This part turns a stack of rotor sheets into a fan's rotor. Heights are from the stack's lower face, positive towards the fixed flange. The stack is 30.5 mm high, 89 mm outside and 68 mm in the bore, with 22 holes of 24 mm² for cage bars. A steel band with a 91.92 mm bore, which carries the blades, sits from -5.5 to 36.5 mm. The shaft's knurled 11.04 mm head lies between -35 and -17.5 mm. Fixed parts inside are a 67.4 mm stator core, level with the stack and 0.3 mm clear of its bore all round, coils of 61 mm diameter, reaching 11.5 mm past both ends of the stack, and a 28 mm tube that ends at -15.5 mm. A fixed skirt, 86 mm inside, starts at 38.5 mm, with bosses down to 44 mm. It runs at 1,330 rpm, gives 0.3 N m and meets condensation; 50,000 a year.

The cage has to be cast into the stack anyway, so the same shot of A380 also makes the jacket, cup and hub. That saves a separate hub and its joints.

End rings join the 22 bars above and below the stack. Under the lower ring stand 22 fins, which pass the cage's heat to the air. The jacket is turned to 92 mm, so the band grips by 0.08 mm and stops against a 94 mm collar.

A 72 mm cup clears the coils and carries a 20 mm hub. The hub's 11 mm bore grips the shaft by 0.04 mm and ends 2 mm short of the fixed tube. The cup's end is turned as a land for the chuck; from there band seat, stack bore and hub are cut in one setting, which keeps them true to each other.

At the top an 84 mm rim reaches 4 mm into the fixed skirt without touching and keeps splashes out. Four 3 mm holes drain the cup.

CAD program (CadQuery, mm):

```python
"""Rotor bell. Cage bars, both end rings, jacket, labyrinth rim, finned cup and hub, cast as one round the stack. The band's seat is knurled. z = 0 is the cup's outer end; the stack's lower face, from which the brief counts heights, is at z = 35.5, and +z points to the fixed flange."""

import cadquery as cq

BAND_Z = 30
BAND_H = 42
STACK_Z, LAMINATIONS, LAM_T = 35.5, 61, 0.5  # a stack is made up to its height with a sheet more or less
STATOR_D = 67.4
AIR_GAP = 0.3
BORE_STOCK, BORE_RUN_OUT = 0.125, 1  # the rotor sheets are pierced small, and bored to size in the cast bell, true to its hub
PEGS = 4
PEG_D = 2.5
PEG_H = 0.3
ROTOR_PEG_R = 41.5
ROTOR_D, ROTOR_LAM_D, BARS, BAR_R = 92, 89, 22, 36.75
BAR_H, BAR_W, BAR_CORNER_R = 4, 6.5, 1.5  # 24 mm2: the cage is sized for the conductivity of the die-casting alloy
END_RING_H, COLLAR_D, CAST_WALL, CAST_FILLET = 8, 94, 3, 1
RIM_D, RIM_T, RIM_Z = 84, 2.5, 78
CUP_D, CUP_FLOOR, CUP_CORNER_R, LAND_H, LAND_STEP = 72, 5, 4, 13, 0.6  # the cup's end is turned as a land for the chuck
HUB_D, HUB_H, FIN_T, DRAIN_D, DRAIN_R = 20, 18, 2.4, 3, 28.5
HEAD_D = 11
STACK_H = LAMINATIONS * LAM_T
STACK_TOP = STACK_Z + STACK_H
ROTOR_BORE = STATOR_D + 2 * AIR_GAP
PIERCED_BORE = ROTOR_BORE - 2 * BORE_STOCK


def turned(points):
    """A body of revolution about z; points are (r, z) or (r, z, corner radius)."""
    outline = [p[:2] for p in points]
    profile = cq.Sketch().polygon(outline + outline[:1])
    for r, z, radius in (p for p in points if len(p) == 3):
        profile = profile.vertices(cq.selectors.NearestToPointSelector((r, z, 0))).fillet(radius).reset()
    return cq.Workplane("XZ").placeSketch(profile).revolve(360, (0, 0, 0), (0, 1, 0))


def interlocked(sheet, radius, height):
    """Pegs above, pits below."""
    pegs = cq.Workplane("XY").polarArray(radius, 0, 360, PEGS).circle(PEG_D / 2).extrude(PEG_H)
    return sheet.cut(pegs).union(pegs.translate((0, 0, height)))


def make_rotor_lamination(height=LAM_T, bore=ROTOR_BORE):
    slots = (
        cq.Workplane("XY")
        .polarArray(BAR_R, 0, 360, BARS)
        .rect(BAR_H, BAR_W)
        .extrude(height)
        .edges("|Z")
        .fillet(BAR_CORNER_R)
    )
    lamination = cq.Workplane("XY").circle(ROTOR_LAM_D / 2).circle(bore / 2).extrude(height).cut(slots)
    return interlocked(lamination, ROTOR_PEG_R, height)


bore, ring_z, ring_top, f = ROTOR_BORE / 2, STACK_Z - END_RING_H, BAND_Z + BAND_H, CAST_FILLET
body = turned([
    (HEAD_D / 2, 0), (CUP_D / 2, 0, CUP_CORNER_R), (CUP_D / 2, LAND_H), (CUP_D / 2 + LAND_STEP, LAND_H),
    (bore + CAST_WALL, ring_z, f), (COLLAR_D / 2 - 0.2, ring_z), (COLLAR_D / 2, BAND_Z),
    (ROTOR_D / 2, BAND_Z), (ROTOR_D / 2, ring_top - 2), (ROTOR_D / 2 - 0.5, ring_top), (RIM_D / 2, ring_top, f),
    (RIM_D / 2 - 0.3, RIM_Z), (RIM_D / 2 - RIM_T + 0.3, RIM_Z), (RIM_D / 2 - RIM_T, ring_top, f), (bore + 0.8, ring_top),
    (bore + 0.4, STACK_TOP), (bore + 0.4, STACK_Z), (bore, STACK_Z),
    (bore, STACK_Z - BORE_RUN_OUT), (PIERCED_BORE / 2, STACK_Z - BORE_RUN_OUT), (CUP_D / 2 - CAST_WALL - 0.5, CUP_FLOOR, 2),
    (HUB_D / 2 + 1, CUP_FLOOR, 2), (HUB_D / 2, HUB_H), (HEAD_D / 2, HUB_H)])
stack = make_rotor_lamination(STACK_H)

fin_l = ROTOR_D / 2 - bore - 1
fin = (
    cq.Workplane("XY", origin=(0, 0, LAND_H))
    .moveTo(0.5, 0)
    .rect(1, FIN_T - 0.9)
    .workplane(offset=ring_z - LAND_H)
    .moveTo(fin_l / 2, 0)
    .rect(fin_l, FIN_T)
    .loft(ruled=True)
    .val()
)
fins = cq.Workplane("XY").polarArray(bore + 0.5, 0, 360, BARS).eachpoint(lambda loc: fin.moved(loc))

drain = cq.Solid.makeCone(DRAIN_D / 2, DRAIN_D / 2 + 0.3, CUP_FLOOR)
drains = cq.Workplane("XY").polarArray(DRAIN_R, 0, 360, 4).eachpoint(lambda loc: drain.moved(loc))

bell = body.union(fins).cut(stack.translate((0, 0, STACK_Z))).cut(drains)

result = bell
```
